Robot wheels with a model-car hub must be driven from a gearbox shaft, and this adapter joins the two; 6,000 are needed a year, for indoor use. With zero at the shaft's outer end, the shaft is 5.97 mm across, has a flat 2.5 mm from its axis over the last 12 mm, and carries a clip whose outer face is 14.2 mm inboard. The wheel has a 12.2 mm hexagonal socket, 5 mm deep, whose floor rests on the adapter 4.5 mm outboard, and an M4 x 6 screw passes through 2 mm of that floor. It transmits 440 N mm when the wheel is blocked and carries 50 N across the axis.

The hexagon already exists as 12 mm bar, so the adapter is sawn from it and only the rest is turned, to 11.5 mm. Free-cutting steel suits this, and nickel plating protects it.

The hexagon is 6 mm long for the 5 mm socket, so the wheel seats on the end face and not on the step. The shaft bore is 6 mm across and 13.5 mm deep. It stops on the shaft's end, which fixes the wheel's position, and it leaves 0.7 mm to the clip. Beyond it, 4.5 mm of M4 thread takes the 4 mm of screw that comes through the wheel.

Two M3 set screws, 90° apart and 6 mm from the inner end, hold the shaft. One bears on the flat. At 440 N mm the edge of its tip carries about 400 N, so it is held by 2.5 mm of steel thread.

CAD program (build123d, mm):

```python
"""Coupling: z = 0 at its inner end, +z toward the wheel; the shaft's outer end, the brief's zero, lies at z = 13.5."""

from math import cos, radians
from build123d import *

SHAFT_D = 6
LEAD_IN = 0.3
COUPLING_D, COUPLING_L, HEX_AF, HEX_L, COUPLING_BORE_L = 11.5, 18, 12, 6, 13.5
SET_SCREW_Z, SET_SCREW_ANGLES = 6, (0, 90)
ON_FLOOR = (Align.CENTER, Align.CENTER, Align.MIN)


def turned(*points):
    """Adds the solid that a half section of (radius, z) sweeps about Z."""
    with BuildSketch(Plane.XZ) as section:
        Polygon(*points, align=None)
    revolve(section.sketch, Axis.Z)


corner, hex_z = HEX_AF / 2 / cos(radians(30)), COUPLING_L - HEX_L
with BuildPart() as coupling:
    turned((SHAFT_D / 2 + LEAD_IN, 0), (COUPLING_D / 2 - LEAD_IN, 0), (COUPLING_D / 2, LEAD_IN), (COUPLING_D / 2, hex_z), (corner + 0.1, hex_z),
           (corner + 0.1, COUPLING_L - 1.1), (corner - 1, COUPLING_L), (2, COUPLING_L), (2, COUPLING_BORE_L), (SHAFT_D / 2, COUPLING_BORE_L), (SHAFT_D / 2, LEAD_IN))
    with BuildSketch():
        RegularPolygon(corner, 6)
    extrude(amount=COUPLING_L, mode=Mode.INTERSECT)
    with Locations(*[Rot(0, 0, a) * Pos(0, 0, SET_SCREW_Z) * Rot(0, 90, 0) for a in SET_SCREW_ANGLES]):
        Cylinder(1.5, COUPLING_D, align=ON_FLOOR, mode=Mode.SUBTRACT)

result = coupling.part
```
